A toy's speed governor has two sprung plastic arms that swing outward and rub on a drum. Each needs a weight in the eye at its end.

1. Eye: 4.92 mm hole, 6.6 mm outside, 2.7 mm thick. Its centre runs at a 6 mm radius until the arms swing out, and at 6.5 mm when the eye rubs on the drum, as it does at 2,460 rpm.
2. At 2,460 rpm each weight should pull outward with about 0.35 N.
3. Only the plastic eye may touch the drum.
4. Free space along the axis: 1.6 mm behind the eye and 2 mm in front, of which end play can take up to 0.4 mm.
5. The weight must not work loose, and it goes in from the front.
6. 100,000 a year.

First the mass: 2,460 rpm is 258 rad/s, so 0.35/(0.0065 × 258²) gives 0.81 g. Plastic in this space would reach less than a fifth of that, so the weight is steel.

A plain slug in the eye would still be short, so I use the room on both sides. The body is 5 mm across and 3.8 mm long and stands 1.1 mm out behind. A head, 6.4 mm across and 1.2 mm high, adds mass in front. Together that makes 113 mm³, or 0.88 g, which pulls with 0.38 N, 9% over the 0.35 N. At least 0.5 mm stays free behind and 0.8 mm in front before end play.

The head is 0.2 mm smaller across than the eye, so steel stays off the drum until the eye has worn by 0.1 mm. It also stops the slug at the right depth, and the 0.08 mm press fit holds it. The far end is chamfered to enter the hole.

A slug with a head is what a cold header makes in one go from wire. It is then plated.

The model, in build123d:

```python
"""Governor weight. A steel slug of 0.9 g, pressed into its eye up to its head."""

from build123d import *

DRAFT = 1
LEAD_IN = 0.3
WEIGHT_D = 5
WEIGHT_L = 3.8
WEIGHT_HEAD_D = 6.4
WEIGHT_HEAD_H = 1.2


def disc(d, *spots):
    with BuildSketch() as sketch:
        with Locations(*(spots or [(0, 0)])):
            Circle(d / 2)
    return sketch.sketch


def pad(sketch, start, end, taper=DRAFT, on=Plane.XY, mode=Mode.ADD):
    """Extrudes a sketch from one level to another; it narrows by the taper on the way."""
    for face in sketch.faces():
        with BuildPart(mode=Mode.PRIVATE) as feature:
            extrude(face, amount=end - start, dir=(0, 0, 1))
            if taper:
                draft(feature.faces().filter_by(Axis.Z, reverse=True), Plane.XY, taper if end > start else -taper)
        add(on.offset(start).location * feature.part, mode=mode)


with BuildPart() as weight:
    pad(disc(WEIGHT_D), 0, -WEIGHT_L, 0)
    chamfer(weight.edges().group_by(Axis.Z)[0], LEAD_IN)
    pad(disc(WEIGHT_HEAD_D), 0, WEIGHT_HEAD_H, 0)

result = weight.part
```
